The hub of a valve handle has an open bore on top, with the stem's slotted end inside. It needs a lid that keeps dirt out.

- Bore: 7 mm. The stem's end lies 4.35 mm below the hub's top.
- Top face of the hub: flat, 20.6 mm across.
- Nothing below is serviced through the bore, so the lid may stay for good.
- It may rise 2 mm above the hub, since the next flange is close.
- It is touched by hands and wiped with alcohol.
- 300 a year.

Because the lid never has to come off, a press fit is enough. The plug is 7.03 mm across, 0.03 mm over the bore, and a 0.3 mm chamfer starts it straight. It is 3.5 mm long. That gives a collet enough to hold while the top is turned, and still leaves 0.85 mm to the stem's end.

The head is 19.5 mm across, a little inside the hub's flat face, so no edge overhangs to catch a glove. A 0.3 mm rim carries a shallow dome of 0.9 mm, 1.2 mm high in all. The dome sheds liquid and wipes clean.

I turn it from 303 bar, like other small stainless parts of this kind, and polish the top.

The part in OpenSCAD (millimetres):

```openscad
// Cap.

$fn = 96;

EDGE = 0.3;  // broken edges
GUIDE_D = 7;
HUB_BORE = GUIDE_D;  // a slip fit on the stem
CAP_D = 19.5;
CAP_RIM = 0.3;
CAP_RISE = 0.9;
PLUG_D = HUB_BORE + 0.03;
PLUG_L = 3.5;

DOME_R = (pow(CAP_D / 2, 2) + pow(CAP_RISE, 2)) / (2 * CAP_RISE);
DOME_ANGLE = asin(CAP_D / 2 / DOME_R);
DOME_STEPS = 24;

// The domed top, from the axis out to just short of the rim.
dome = [for (i = [0 : DOME_STEPS - 1])
    let (a = DOME_ANGLE * i / DOME_STEPS)
    [DOME_R * sin(a), CAP_RIM + CAP_RISE - DOME_R * (1 - cos(a))]];

module cap() {
    rotate_extrude()
        polygon(concat(dome, [
            [CAP_D / 2, CAP_RIM],
            [CAP_D / 2, 0],
            [PLUG_D / 2, 0],
            [PLUG_D / 2, -PLUG_L + EDGE],
            [PLUG_D / 2 - EDGE, -PLUG_L],
            [0, -PLUG_L]
        ]));
}

cap();
```
